Three electronics boards in a spacecraft's bay each need a housing, so three are made a year. The housing stands on a flat deck under a lid from which a 122 × 94 mm board hangs, sockets downward. The board is fitted from below, through a 128 × 100 mm opening in the deck. M5 threads in the deck lie 71 mm lengthwise and 44 mm crosswise from the opening's centre; their screws also hold the lid. Cables already lie on the deck and leave on both long sides, in a band up to 66 mm wide and 16 mm high. There is 70 mm of height for housing, lid and screw heads. Launch loads reach 10 g.

The board passes right through the housing from below, so this is a frame without floor or roof. Its room matches the deck's opening, 128 × 100 mm, which leaves 3 mm beside the board at each end and on each side.

The screws sit beyond the ends of that room. I make the end walls 14 mm thick, so the 5.5 mm holes run through solid metal for the full 50 mm height and clamp lid and frame to the deck. The long walls carry little and are 3 mm.

Because the cables are laid first, the housing has to be set down over them. A notch 70 × 20 mm, open at the bottom, in each long wall allows that and leaves room for an edge lining.

It is milled from 6061-T6 plate. Corner radii of 8.5 mm let a 16 mm cutter reach the full depth. Welded sheet would need separate screw posts.

The model, in CadQuery:

```python
"""Board box."""

import cadquery as cq

CLEAR = {2: 2.4, 2.5: 2.9, 3: 3.4, 4: 4.5, 5: 5.5, 6: 6.6, 8: 9, 10: 11}
SIDES = (-1, 1)


def corners(x, y):
    return [(i * x, j * y) for i in SIDES for j in SIDES]


BOX = (156, 106, 50)
BOX_ROOM = (128, 100)
BOX_CORNER_R = 8.5
BOX_NOTCH = (70, 20)
BOX_SCREWS = corners(71, 44)


def box_room():
    return cq.Workplane("XY").rect(*BOX_ROOM).extrude(BOX[2]).edges("|Z").fillet(BOX_CORNER_R)


part = (
    cq.Workplane("XY")
    .box(*BOX, centered=(True, True, False))
    .cut(box_room())
    .cut(cq.Workplane("XY").box(BOX_NOTCH[0], 2 * BOX[1], BOX_NOTCH[1], centered=(True, True, False)))  # it is set down over the cables
    .faces(">Z")
    .workplane(origin=(0, 0, BOX[2]))
    .pushPoints(BOX_SCREWS)
    .hole(CLEAR[5])
)

result = part
```
